Under the cushion of a two-seat bench, seat boards rest on three cross members; design that member. It spans from the front seat rail to the rear one, and nobody sees it.

Datum: the front rail's rear face, and the boards' underside. The rails' facing sides are 527.5 mm apart. Each has a mortise 18 mm wide, 45 high and 40 deep, with its floor 60 mm below the boards. Its corners are drilled out for a square tenon, 7 mm in diameter and centred 2.4 mm in from both sides. Three boards, 20 mm thick, are held by 4 × 40 mm countersunk wood screws, sunk 0.5 mm, at 58.75, 118.75, 233.75, 293.75, 408.75 and 468.75 mm.

One member may take the whole 1600 N in service at any point, and 4000 N once. Make 120 a year.

The boards and the mortise floors fix a height of 60 mm. With a width of 36 mm, 1600 N at the middle gives 1600 × 527.5 / 4 / 21,600 = 9.8 MPa, and 4000 N gives 24 MPa. Oak carries that; planed stock with routed tenons is enough for a hidden part.

The tenons are 17.8 × 44.8 mm and 38 mm long, which leaves 2 mm for glue. They are flush with the underside, so no wood is cut away below them. A cut below would invite a split along the grain at the support. With the whole 1600 N beside one end, peak shear in the tenon is 1.5 × 1600 / 797 = 3 MPa. The single 4000 N gives 7.5 MPa there, which is still to be tested. Between its drilled corners the mortise floor is only 8.1 mm wide. Over the tenon's 38 mm, 1600 N presses on it with 5.2 MPa, which oak takes across the grain. 4000 N makes 13 MPa, above the 7 MPa or so at which oak begins to dent, so the same test must show how far the tenon sinks.

Six pilot holes, 2.8 mm in diameter and 24 mm deep, follow the screws, which enter 20.5 mm. The long edges are rounded 1.5 mm.

The part in CadQuery (millimetres):

```python
"""Bearer, along X toward the rear rail. The origin is at mid-length on the underside; the brief's datum lies at X = -263.75, Z = 60."""

import cadquery as cq

SIDE_SPAN = 490  # between a front and a rear post
FRONT_D = 100
REAR_D = 70
FRONT_RAIL_T, REAR_RAIL_T = 55, REAR_D  # the rear one is flush with its posts, and so closes the deck
FRONT_RAIL_Y = 35
PLAY = 0.2
GLUE_ROOM = 2
BOARDS = 3
BOARD_W = 172
BOARD_GAP = 3
BOARD_R = 1.5
BEARER_T = 36
BEARER_H = 60
BEARER_TENON, BEARER_DEPTH = (18, 45), 40
PILOT_D = 2.8
PILOT_DEPTH = 24
SCREW_PAIR = 60
REAR_Y = FRONT_D + SIDE_SPAN + REAR_D / 2
DECK_FRONT, DECK_REAR = FRONT_RAIL_Y + FRONT_RAIL_T / 2, REAR_Y - REAR_RAIL_T / 2
BEARER_L = DECK_REAR - DECK_FRONT
BEARER_Y = (DECK_FRONT + DECK_REAR) / 2
BOARD_YS = [BEARER_Y + (k - (BOARDS - 1) / 2) * (BOARD_W + BOARD_GAP) for k in range(BOARDS)]
SCREW_YS = [y + k * SCREW_PAIR / 2 for y in BOARD_YS for k in (-1, 1)]


def tenons(size, length):
    """One bar along X through the whole member. Its ends stand out as the tenons, and bear on the floors of their mortises."""
    return cq.Workplane("XY").box(length, size[0] - PLAY, size[1] - PLAY, centered=(True, True, False))


result = (
    cq.Workplane("XY")
    .box(BEARER_L, BEARER_T, BEARER_H, centered=(True, True, False))
    .edges("|X")
    .fillet(BOARD_R)
    .union(tenons(BEARER_TENON, BEARER_L + 2 * (BEARER_DEPTH - GLUE_ROOM)))
    .faces(">Z")
    .workplane(origin=(0, 0, BEARER_H))
    .pushPoints([(y - BEARER_Y, 0) for y in SCREW_YS])
    .hole(PILOT_D, PILOT_DEPTH)
)
```
